Please design the bracket that carries the pilot's camera and a status lamp on the outside of a spraying drone's shell. Take the datum on the wall's outer face, at mid-width on the shell's seam: x square out from the wall, y across, z up along it. The wall leans outward by 2° towards its top.

- The wall is flat from z = 0 to -20. It has 3.4 mm holes at y = ±32 and 8 mm lead holes at y = 0 and -22, all at z = -10. Another lead's grommet, 9.4 mm across, sits at y = -46 and must stay clear.
- The camera weighs 26 g. Its base, 21 x 30 mm, lies at z = -23 from x = 4 to 25, with M3 threads at x = 16, y = ±8.
- The stick-on lamp, 11 wide and 14 high, centres on the hole at y = -22.

Expect rain, spray and a careless 20 N push down on the camera's front edge. We need 600 a year.

A flat seat on the wall and a seat for the camera square to it make an L, so one bent sheet does the job. As the wall leans, the camera looks 2° down. I use 1.5 mm 5052-H32, which bends without cracking at a 1.5 mm inside radius, laser-cut and anodised against the spray.

The wall plate is 76 x 17 mm, from z = -2 to -19. That stays on the flat of the wall, backs the whole lamp and ends 3 mm short of the neighbouring grommet. Its four holes repeat those in the wall, so the camera's and lamp's leads pass straight through.

The shelf is 30 mm wide, like the camera, and reaches x = 26, just past its front. A 20 N push there gives 20 x 26 = 520 N mm. On a 30 x 1.5 mm section that is 46 MPa, far below the alloy's yield. The shelf's front corners are rounded to 3 mm and the plate's to 4 mm, for the hands that carry the aircraft.

CAD program (OpenSCAD, mm):

```openscad
// Camera bracket. A plate on the rear wall, with a shelf bent out of its lower edge.

$fn = 96;
eps = 0.01;

M3_CLEAR = 3.4;

BRACKET_T = 1.5;
BRACKET_W = 76;
BRACKET_TOP = -2;
BRACKET_H = 17;
BRACKET_SCREW_Y = 32;
BRACKET_HOLE_Z = -10;
BRACKET_ROUND = 4;

SHELF_W = 30;
SHELF_L = 26;
SHELF_Z = -23;
SHELF_ROUND = 3;
SHELF_SCREWS = [[16, -8], [16, 8]];

LAMP_Y = -22;
LEAD_D = 8;
ALONG_X = [0, 90, 0];
BRACKET_HOLES = [
    [-BRACKET_SCREW_Y, M3_CLEAR],
    [BRACKET_SCREW_Y, M3_CLEAR],
    [0, LEAD_D],
    [LAMP_Y, LEAD_D]
];

function arc(c, r, from, to, steps = 24) =
    [for (i = [0 : steps])
        let (a = from + (to - from) * i / steps)
        c + r * [cos(a), sin(a)]];

// Section of the bent sheet, x outwards and y up
module side() {
    bend = [2 * BRACKET_T, SHELF_Z + BRACKET_T];
    polygon(concat(
        [[0, BRACKET_TOP]],
        arc(bend, 2 * BRACKET_T, 180, 270),
        [[SHELF_L + eps, SHELF_Z - BRACKET_T], [SHELF_L + eps, SHELF_Z]],
        arc(bend, BRACKET_T, 270, 180),
        [[BRACKET_T, BRACKET_TOP]]
    ));
}

// Outline of the shelf from above, with its front corners rounded
module shelf_outline() {
    hull() {
        translate([-eps, -SHELF_W / 2])
            square([1, SHELF_W]);
        for (s = [-1, 1])
            translate([SHELF_L - SHELF_ROUND, s * (SHELF_W / 2 - SHELF_ROUND)])
                circle(SHELF_ROUND);
    }
}

module shelf() {
    intersection() {
        rotate([90, 0, 0])
            linear_extrude(SHELF_W + 2 * eps, center = true)
                side();
        translate([0, 0, SHELF_Z - BRACKET_T - 1])
            linear_extrude(BRACKET_TOP - SHELF_Z + BRACKET_T + 2)
                shelf_outline();
    }
}

module plate() {
    rotate([90, 0, 90])
        linear_extrude(BRACKET_T)
            translate([0, BRACKET_TOP - BRACKET_H / 2])
                offset(r = BRACKET_ROUND)
                    square([BRACKET_W - 2 * BRACKET_ROUND, BRACKET_H - 2 * BRACKET_ROUND], center = true);
}

module bracket() {
    difference() {
        union() {
            shelf();
            plate();
        }
        for (h = BRACKET_HOLES)
            translate([0, h[0], BRACKET_HOLE_Z])
                rotate(ALONG_X)
                    cylinder(d = h[1], h = 4 * BRACKET_T, center = true);
        for (p = SHELF_SCREWS)
            translate([p[0], p[1], SHELF_Z])
                cylinder(d = M3_CLEAR, h = 4 * BRACKET_T, center = true);
    }
}

bracket();
```
